Where a robot's forearm holds the wrist, its 6.35 mm side plates are thin for the load. Reinforce them from outside, with the same piece left and right.

Take the wrist axis as datum. The hub welded through the side plate is 103.6 mm across and ends 77 mm from the forearm's middle. The side plate's outer face is 65 from the middle, and the wrist's cheeks turn past at 80. Your piece must lie on the side plate and not stand over its edge. That plate has a radius of about 62 round the axis in front and widens to the rear: 121 behind the axis it reaches 125 up, and 130 behind it reaches 28 down.

When the arm runs onto its end buffer, the hub sees an estimated 25 kN, half on each side. We need 600 a year.

Round the hub the side plate is only 62 - 52 = 10 mm wide. Taken without the hub's own help, 12.5 kN on 2 × 10 × 6.35 mm² would give 98 MPa next to a weld. A doubler 12.7 mm thick, with a radius of 61 mm round the same 104 mm hole, brings the section to 356 mm² and the stress to 35 MPa.

The gap to the wrist's cheeks is 15 mm, so 12.7 mm plate leaves 2.3 mm to run in. Its outer face comes level with the hub's end within a millimetre, where hub and doubler are welded together.

To the rear the plate spreads to 166 mm behind the axis, so that the force enters the side plate over a long seam and away from the hub. Its corners have a 4 mm radius. It is laser cut from S355, like the plate it is welded to, and tumbled.

The model, in CadQuery:

```python
"""Tip doubler. The origin lies on the axis of the forearm's other joint, the elbow; the wrist axis is at x = -1200, z = -35. The rear is +x, and up is +z."""

import math
import cadquery as cq

FOREARM, WRIST_DROP = 1200, 35
T13 = 12.7
TIP_R = 62
DOUBLER_POINT = [(-1066, -50), (-1034, -16), (-1038, 50), (-1075, 84)]
WRIST_HUB_D = 104


def tangent(a, b):
    """The ends of the line that runs anticlockwise from circle a to circle b, each (x, y, r)."""
    way = math.atan2(b[1] - a[1], b[0] - a[0]) - math.acos((a[2] - b[2]) / math.dist(a[:2], b[:2]))
    return [(c[0] + c[2] * math.cos(way), c[1] + c[2] * math.sin(way)) for c in (a, b)]


def belt(plane, circles):
    """The outline of a belt laid anticlockwise round the circles."""
    lines = [tangent(a, b) for a, b in zip(circles, circles[1:] + circles[:1])]
    start, end = lines[0]
    outline = cq.Workplane(plane).moveTo(*start).lineTo(*end)
    for a, b in lines[1:]:
        outline = outline.tangentArcPoint(a, relative=False).lineTo(*b)
    return outline.tangentArcPoint(start, relative=False).close()


TIP = (-FOREARM, -WRIST_DROP)

doubler = (
    belt("XZ", [(*TIP, TIP_R - 1), *[(x - 4, z, 4) for x, z in DOUBLER_POINT]])
    .moveTo(*TIP)
    .circle(WRIST_HUB_D / 2)
    .extrude(-T13)
)

result = doubler
```
